A belt drive and its motor sit behind the beam of a small gantry robot, under a lift-off hood of 1.5 mm steel sheet. We need the hood's rear wall, welded in flush with its rear edge.

Datum: the motor plate's screw line is x = 0 and the motor's axis is z = 0; x runs right, seen from the front. The hood's inside spans x = -78.5 to 88.5, its top is at z = 75.5 and its open lower edge at z = -48. The upper left inside corner has a radius of 25.5 mm, the right one 1.5 mm.

Two M4 screws at x = 0, z = 17 and 6 fasten the hood. Two more, at z = -6 and -17, hold a floor plate that stays on the machine; their heads are 7 mm across and stand proud into your wall. The hood weighs about 1 kg and should hang by itself while its own screws go in. The 60 mm square motor lies from x = 5 to 77 and needs air. Yearly need: 300.

Since it is welded into a sheet hood, the wall is the same 1.5 mm DC01, cut flat by laser. Its outline follows the hood's inside with a 0.1 mm gap for the weld, and the edges are tumbled before welding.

The hanging comes from one open slot, 7.6 mm wide, that runs up from the lower edge to z = -2.5. The hood is lowered over the floor plate's two screw heads, and the slot's round end comes to rest on the upper one. The heads are 7 mm across, so they pass with 0.3 mm on each side. In that position the two 4.5 mm holes at z = 6 and 17 face their threads.

Six upright slots, 4 × 50 mm at a pitch of 10 mm, are centred at x = 45. They lie over the motor and let its heat out.

CAD program (CadQuery, mm):

```python
"""Hood back. Its origin is the hood's upper left outside corner, on the wall's rear face; the brief's datum lies at x = 80, z = -77."""

import cadquery as cq

CLEAR = {3: 3.4, 4: 4.5, 5: 5.5, 6: 6.6, 8: 9.0, 14: 15.5}
HEAD = {3: 5.5, 4: 7.0, 5: 8.5, 6: 10.0, 8: 13.0}
SHELL_T = 1.5
WELD_GAP = 0.1
POST_D = 80
POST_Y = 195
BEAM_Z = 453
HOOD_X, HOOD_Z, HOOD_R = (-310, -140), (405, 530), 27
HOOD_SCREWS_Y, HOOD_FLOOR_SCREWS_Y = (-17, -6), (6, 17)
CHANNEL_FLOOR = 8
OVERRUN = 3
BUFFER_L = 10
CARRIAGE_L = 72
Y_HOME = -BUFFER_L - OVERRUN - CARRIAGE_L / 2
MOTOR_PLATE_T = 10
HEAD_X = -157
X_HOME = Y_HOME
X_ORIGIN = (HEAD_X + X_HOME, POST_Y + POST_D / 2 - CHANNEL_FLOOR, BEAM_Z)
X_MOTOR_X = 19

HOOD_W, HOOD_H = (b - a for a, b in (HOOD_X, HOOD_Z))
HOOD_SCREW_X = X_ORIGIN[0] - X_MOTOR_X - MOTOR_PLATE_T / 2 - HOOD_X[0]
HOOD_SCREWS, HOOD_FLOOR_SCREWS = ([(HOOD_SCREW_X, BEAM_Z - y - HOOD_Z[1]) for y in row] for row in (HOOD_SCREWS_Y, HOOD_FLOOR_SCREWS_Y))


def hood_inside(height, depth):
    t = SHELL_T + WELD_GAP
    return (
        cq.Workplane("XZ")
        .polyline([(HOOD_W - t, -height), (HOOD_W - t, -t), (t, -t), (t, -height)])
        .close()
        .extrude(depth)
        .edges("|Y and >X and >Z")
        .fillet(SHELL_T)
        .edges("|Y and <X and >Z")
        .fillet(HOOD_R - t)
    )


screw_holes = cq.Workplane("XZ").pushPoints(HOOD_SCREWS).circle(CLEAR[4] / 2).extrude(SHELL_T)

vents = (
    cq.Workplane("XZ")
    .center(HOOD_W - 45, BEAM_Z - HOOD_Z[1])
    .rarray(10, 1, 6, 1)
    .slot2D(50, 4, 90)
    .extrude(SHELL_T)
)

# hangs the hood on the heads of the floor's screws
hanger = (
    cq.Workplane("XZ")
    .center(HOOD_SCREW_X, -HOOD_H)
    .slot2D(2 * (HOOD_FLOOR_SCREWS[0][1] + HOOD_H) + HEAD[4], HEAD[4] + 0.6, 90)
    .extrude(SHELL_T)
)

back = hood_inside(HOOD_H, SHELL_T).cut(screw_holes).cut(vents).cut(hanger)

result = back
```
